On the left of a small bicycle robot, a servo swings the leg that props it up, and this part hangs that servo under the footrest. From the floor under the front axle, x rearward and z up, the servo's output is at x 45.6, z 14; its case spans x 39.6 to 62.4 and z 7.8 to 20.2, and its ears take 2 mm screws at x 37 and 65. Above are a 4 mm footrest at z 32 to 36, notched from x 56.2 to its rear edge at 58.7, and a cross plate at x 52.3 to 56.3 whose 4 mm tab lies at z 28 to 32; both expect a part 4 mm thick. The leg points rearward when level, and pushes 15.5 mm from the output. Stall torque is 0.14 N m, the robot is used indoors and tips over often, so the servo must be replaceable, and the yearly need is 200.

The servo must come out for repair without taking the frame apart, so its window is open below and the case slides in from underneath. That leaves an arch of 4 mm plywood: a strip 11.6 mm high above the case, or 7.6 mm under the slot for the cross plate, and a leg 5.7 mm wide at each end.

Each leg takes one ear screw in a 1.4 mm pilot. At stall the level leg pushes with 140/15.5 = 9 N at x 61.1, which is 24.1 mm behind the front screw. The screws are 28 mm apart, so the rear one carries 9 x 24.1/28 = 7.8 N across its shank, and the front one the other 1.3 N. The legs end 8.5 mm above the floor, slightly higher than the case itself.

At the top, a slot from z 28 upward slides up over the cross plate's tab, and the wood behind it rises to z 36 as a tab in the footrest's notch. The front part of the top edge bears under the footrest, so the push of the leg goes into the frame through wood as well as glue. The outline is laser-cut, with 0.5 mm lead-ins at the joint and at the mouth of the window.

CAD program (build123d, mm):

```python
"""Stand plate, drawn lying: x is the brief's x, y is its z, and the thickness runs along z from the right face to the left."""

from build123d import *

PLY = 4  # set to the measured sheet: every slot follows it
PLAY = 0.1  # a side, in every slot and mortise
LEAD_IN = 0.5  # on the mouths of slots and the ends of tabs
SERVO_L, SERVO_W = 22.8, 12.4
SERVO_NOSE = 6  # from the output to the nearer end
SERVO_MID = SERVO_L / 2 - SERVO_NOSE
EAR_PITCH = 28
WINDOW_PLAY = 0.2
EAR_HOLES = [SERVO_MID - EAR_PITCH / 2, SERVO_MID + EAR_PITCH / 2]
EAR_PILOT = 1.4
CROSS_FRONT = 52.3
CROSS_REAR = CROSS_FRONT + PLY
REST_LOW = 32
REST_TOP = REST_LOW + PLY
STAND_X = 45.6
STAND_Z = 14
STAND_HALF = 17.3
STAND_LOW = 8.5


def patch(x0, x1, y0, y1, mode=Mode.SUBTRACT):
    """A rectangle between limits in the open sketch."""
    with Locations(((x0 + x1) / 2, (y0 + y1) / 2)):
        Rectangle(abs(x1 - x0), abs(y1 - y0), mode=mode)


def lead_in(plate, *corners):
    """Chamfers the corners of the open plate that lie nearest to these points."""
    edges = plate.edges().filter_by(Axis.Z)
    chamfer([edges.sort_by_distance((x, y, PLY / 2))[0] for x, y in corners], LEAD_IN)


def outline(corners):
    """A face in the open sketch through corners (x, y), or (x, y, radius) where they are rounded."""
    with BuildSketch() as face:
        with BuildLine():
            Polyline(*[c[:2] for c in corners], close=True)
        make_face()
        for x, y, r in (c for c in corners if len(c) == 3):
            fillet(face.vertices().sort_by_distance((x, y, 0))[0], r)
    add(face.sketch)


middle = STAND_X + SERVO_MID
front, rear = middle - STAND_HALF, middle + STAND_HALF
with BuildPart() as part:
    with BuildSketch():
        outline([(front, STAND_LOW, 1.5), (rear, STAND_LOW, 1.5), (rear, REST_TOP - 8.3), (rear - 8.3, REST_TOP), (CROSS_REAR + PLAY, REST_TOP),
                 (CROSS_REAR + PLAY, REST_LOW - PLY), (CROSS_FRONT - PLAY, REST_LOW - PLY), (CROSS_FRONT - PLAY, REST_LOW), (front + 2, REST_LOW), (front, REST_LOW - 2)])
        # the stand servo's window, open below
        patch(middle - SERVO_L / 2 - WINDOW_PLAY, middle + SERVO_L / 2 + WINDOW_PLAY, 0, STAND_Z + SERVO_W / 2 + WINDOW_PLAY)
        with Locations(*[(STAND_X + s, STAND_Z) for s in EAR_HOLES]):
            Circle(EAR_PILOT / 2, mode=Mode.SUBTRACT)
    extrude(amount=PLY)
    lead_in(part, (CROSS_FRONT, REST_LOW), (CROSS_REAR, REST_TOP), *[(middle + side * SERVO_L / 2, STAND_LOW) for side in (-1, 1)])

result = part.part
```
